I'd like you to design the body of the current sensor that sits on each pole of our 600 V breaker. The datum is the middle of the live bar, 40 x 10, that runs through it; x runs along the bar, z up.

- Inside goes a wound ring core: 71.6 x 41.6 outside, 46.6 x 16.6 inside, 42.4 long. Its two wire ends, 1.4 thick, leave at the front.
- They end at two M3 inserts, 4 in diameter and 5.5 long, facing forward at y ±33, z 37.
- A live copper terminal, 40 wide, lies above from z 25 to 35. A sponge pad under it needs a gap of 2 and presses the body down on the bar.
- A spacer in front and a pin behind leave 48.1 along the bar. The spacer is live copper too, 40 wide, from z 5 to 25. Barriers stand 85.9 apart.

Keep 10 mm of air between the terminals' 6 mm washers and live copper. Tested at 2,200 V. Quantity: 1,200 a year.

The body has to keep a winding apart from a live bar that runs through its middle. Epoxy, cast by hand, insulates well and needs only a simple mould for 1,200 a year. The core's room, the wire grooves and the insert holes all open to the front, so the mould draws one way and a later pour of resin shuts everything in.

The block is 48 x 78 x 46, which fits between spacer and pin and leaves the pad its gap of 2. The core's room is 0.1 larger than the winding all round. The thinnest wall toward the bar is 2.2, so the test puts 2,200 / 2.2 = 1,000 V on each millimetre, far below what epoxy stands.

The bar's window is 41 x 11, with all its spare height below, so the body rests on the bar's top face.

Two ears, 12 wide, lift the terminals out to the sides. Their washers are 33 - 3 - 20 = 10 from the live terminal's edge.

The part in FreeCAD (millimetres):

```python
"""Sensor body."""

import math
import FreeCAD as App
import Part
from FreeCAD import Vector

SIDES = (-1, 1)
INSERT = {3: (4, 5.5), 5: (6.4, 8)}  # outside and length, by thread
SENSOR_SIZE = (48, 78, 46)
CORE_W = 36
SENSOR_EAR = 12
SENSOR_GROOVE_W = 2
SENSOR_TERMINALS = [(s * (SENSOR_SIZE[1] - SENSOR_EAR) / 2, 37) for s in SIDES]  # 10 through air and 19 along the face from the pole's copper
WINDING_T, WINDING_OUT = 3.2, 1.8  # two layers in the core's window and on its ends, one round its outside
LOOP_W = 40
LOOP_T = 10
X = Vector(1, 0, 0)


def block(start, end, width, height, y=0, z=0, radius=0):
    """A box along x, centred on (y, z); the radius rounds its edges along x."""
    box = Part.makeBox(end - start, width, height, Vector(start, y - width / 2, z - height / 2))
    if radius:
        middle = (start + end) / 2
        box = box.makeFillet(radius, [e for e in box.Edges if abs(e.CenterOfMass.x - middle) < 1e-4])
    return box


def insert_holes(thread, centres, start, end):
    """Cored holes that have the insert's size half way down it."""
    outside, length = INSERT[thread]
    slope = math.tan(math.radians(0.5))
    radius = (outside + length * slope) / 2
    depth = end - start
    return [Part.makeCone(radius, radius - depth * slope, depth, Vector(start, y, z), X) for y, z in centres]


def sensor_ring(start, end, outward=0, inward=0):
    """The outline of the sensor's core, grown by what lies on it, from start to end."""
    outer = block(start, end, 68 + 2 * outward, 38 + 2 * outward, radius=11.5 + outward)
    inner = block(start, end, 53 - 2 * inward, 23 - 2 * inward, radius=4 - inward)
    return outer.cut(inner)


def sensor_grooves(start, end):
    """From the winding's room to the terminals."""
    return [block(start, end, SENSOR_GROOVE_W, rise, y, rise / 2) for y, rise in SENSOR_TERMINALS]


length, wide, high = SENSOR_SIZE
front, ear = -length / 2, SENSOR_EAR / 2

body = block(front, -front, wide, high, radius=3)
# an ear for each terminal
ears = [block(front, front + SENSOR_EAR, SENSOR_EAR, z + ear, y, (z + ear) / 2, 3) for y, z in SENSOR_TERMINALS]
body = body.multiFuse(ears).removeSplitter()

body = body.cut(block(-length, length, LOOP_W + 1, LOOP_T + 1, z=-0.5))  # CT window for a bar 40 x 10
body = body.cut(sensor_ring(-length, CORE_W / 2 + WINDING_T, WINDING_OUT + 0.1, WINDING_T + 0.1))
for groove in sensor_grooves(front, SENSOR_GROOVE_W - CORE_W / 2 - WINDING_T):
    body = body.cut(groove)
for hole in insert_holes(3, SENSOR_TERMINALS, front, front + 7):
    body = body.cut(hole)

result = body.removeSplitter()
Part.show(result)
```
